- Upright that carries a sampling robot's instrument module down to its floor plate. One stands on the left, one on the right: 200 a year.
- Datum: middle of the foot, inner face; x forward, y outward, z up.
- Module rail: M6 screws at x ±132, y 20, z 255.4, each through a leg 22 mm long. Up to 550 N down.
- Floor plate: weld at z 0. It has 96 mm castor openings centred at x ±186, y 31.
- Wheel suspension: 19.05 mm axle at x 95, z 20. A 62 mm gearmotor passes through at x 0, z 50, and moves 8 mm down and 4 up.
- An 8 mm stop pin travels 21 mm, almost vertically, about x -62, z 46.5. This part ends its travel.
- Electronics tray: M5 screws at x ±100, z 216.5.
- Battery tray: welded along the inner face at z 89 to 90.5. The battery weighs 14 kg and hangs between the two uprights.
- Wheel spring's bracket: welded to the outer face at x -111 to -79, z 122 to 131.5. The spring pushes it up.
- Peroxide wipes nearby.

The load comes down 17 mm outside the web, so the part is an upright with its top edge bent outward: one laser-cut 3.04 mm sheet of 316, one bend.

If the two rail legs shared the load evenly and only the 22 mm under each worked, 275 N x 17 mm would give 138 MPa in the flange, below the steel's yield of about 205.

Axle and stop holes are cut at both ends. Turned end for end, the same part then serves left and right.

- The stop hole is a plain 28.9 mm circle: 8 mm pin plus travel.
- The motor's hole is 78 mm, set 2 mm low, and clears the gearbox by at least 1 mm at both ends of travel.
- The foot narrows from 290 to 240 mm. At full length its weld would end 2 mm from the castor openings; now 24 mm remain.
- A 230 x 60 mm window saves about 0.3 kg.
- Rail holes are 8.7 mm for clinch nuts.

The part in CadQuery (millimetres):

```python
"""Frame side."""

import math

import cadquery as cq

SKIN = 1.52
PLATE = 3.04
THREE_QUARTERS = 19.05
CLEAR = {2: 2.4, 2.5: 2.9, 3: 3.4, 4: 4.5, 5: 5.5, 6: 6.6, 8: 9, 10: 10.5}
CLINCH = {5: (6.4, 8.7, 2), 6: (8.7, 11, 4)}  # hole, body, height; the hardened stainless type, which clinches in 316
BASE_Z = 22
BASE_TOP = 282
FLOOR_TOP = BASE_Z + PLATE
FRAME_Y, FRAME_H, FRAME_FOOT, FRAME_TOP, FRAME_FLANGE = 137, BASE_TOP - SKIN - FLOOR_TOP, 240, 290, 39
WHEEL_D = 150
PIVOT_X = 95
PIVOT_Z = 45
STOP_X = -62
STOP_D = 8
DROOP, BUMP = 5, 2.5  # degrees of a swing arm: its wheel drops 8 behind a sill and rises 4
GEARBOX_D = 62
BATTERY = (300, 262, 100)
BATTERY_Z = 114
FOAM_GAP = 6
TRAY_Z = BATTERY_Z + SKIN + BATTERY[2] + FOAM_GAP
TRAY_SCREW = (100, 20)
RAIL_Y = 157
RAIL_SCREW_X = 132
SIDES = (1, -1)


def swung_stop(angle):
    """The stop's place in the swing arm's plane, with the arm turned about its pivot."""
    arm, a = cq.Vector(STOP_X, 0) - PIVOT, math.radians(angle)
    return PIVOT + cq.Vector(
        arm.x * math.cos(a) - arm.y * math.sin(a),
        arm.x * math.sin(a) + arm.y * math.cos(a),
    )


AXLE_Z = WHEEL_D / 2
PIVOT = cq.Vector(PIVOT_X, PIVOT_Z - AXLE_Z)  # from the wheel's axle, in the swing arm's plane
STOP_LOW, STOP_HIGH = swung_stop(DROOP), swung_stop(-BUMP)
STOP_MIDDLE, STOP_HOLE = (STOP_LOW + STOP_HIGH) * 0.5, round(STOP_D + (STOP_HIGH - STOP_LOW).Length, 1)

# bent plate with its flange at the top
part = (
    cq.Workplane("YZ", origin=(-FRAME_TOP / 2, 0, 0))
    .polyline([
        (0, 0),
        (PLATE, 0),
        (PLATE, FRAME_H - PLATE),
        (FRAME_FLANGE, FRAME_H - PLATE),
        (FRAME_FLANGE, FRAME_H),
        (0, FRAME_H),
    ])
    .close()
    .extrude(FRAME_TOP)
)
part = part.edges(cq.selectors.NearestToPointSelector((0, PLATE, FRAME_H - PLATE))).fillet(PLATE)
part = part.edges("|X and <Y and >Z").fillet(2 * PLATE)

# narrower foot
for side in SIDES:
    step = [(side * FRAME_FOOT / 2, 0), (side * FRAME_FOOT / 2, 60), (side * FRAME_TOP / 2, 85), (side * FRAME_TOP / 2, 0)]
    part = part.cut(cq.Workplane("XZ").polyline(step).close().extrude(-PLATE))
    corner = (side * FRAME_FOOT / 2, PLATE / 2, 60)
    part = part.edges(cq.selectors.NearestToPointSelector(corner)).fillet(10)

# pivots, stops and gearbox
axle = cq.Workplane("XZ", origin=(0, 0, AXLE_Z - FLOOR_TOP))
for at, d in ((PIVOT, THREE_QUARTERS + 0.3), (STOP_MIDDLE, STOP_HOLE)):
    part = part.cut(axle.pushPoints([(side * at.x, at.y) for side in SIDES]).circle(d / 2).extrude(-PLATE))
part = part.cut(axle.center(0, -2).circle(GEARBOX_D / 2 + 8).extrude(-PLATE))

# window
part = part.cut(
    cq.Workplane("XZ", origin=(0, 0, 172)).rect(230, 60).extrude(-PLATE).edges("|Y").fillet(12)
)

# tray screws
part = part.cut(
    cq.Workplane("XZ")
    .pushPoints([(side * TRAY_SCREW[0], TRAY_Z + TRAY_SCREW[1] - FLOOR_TOP) for side in SIDES])
    .circle(CLEAR[5] / 2)
    .extrude(-PLATE)
)

# clinch nuts in the flange
part = part.cut(
    cq.Workplane("XY", origin=(0, 0, FRAME_H))
    .pushPoints([(side * RAIL_SCREW_X, RAIL_Y - FRAME_Y) for side in SIDES])
    .circle(CLINCH[6][0] / 2)
    .extrude(-PLATE)
)

result = part
```
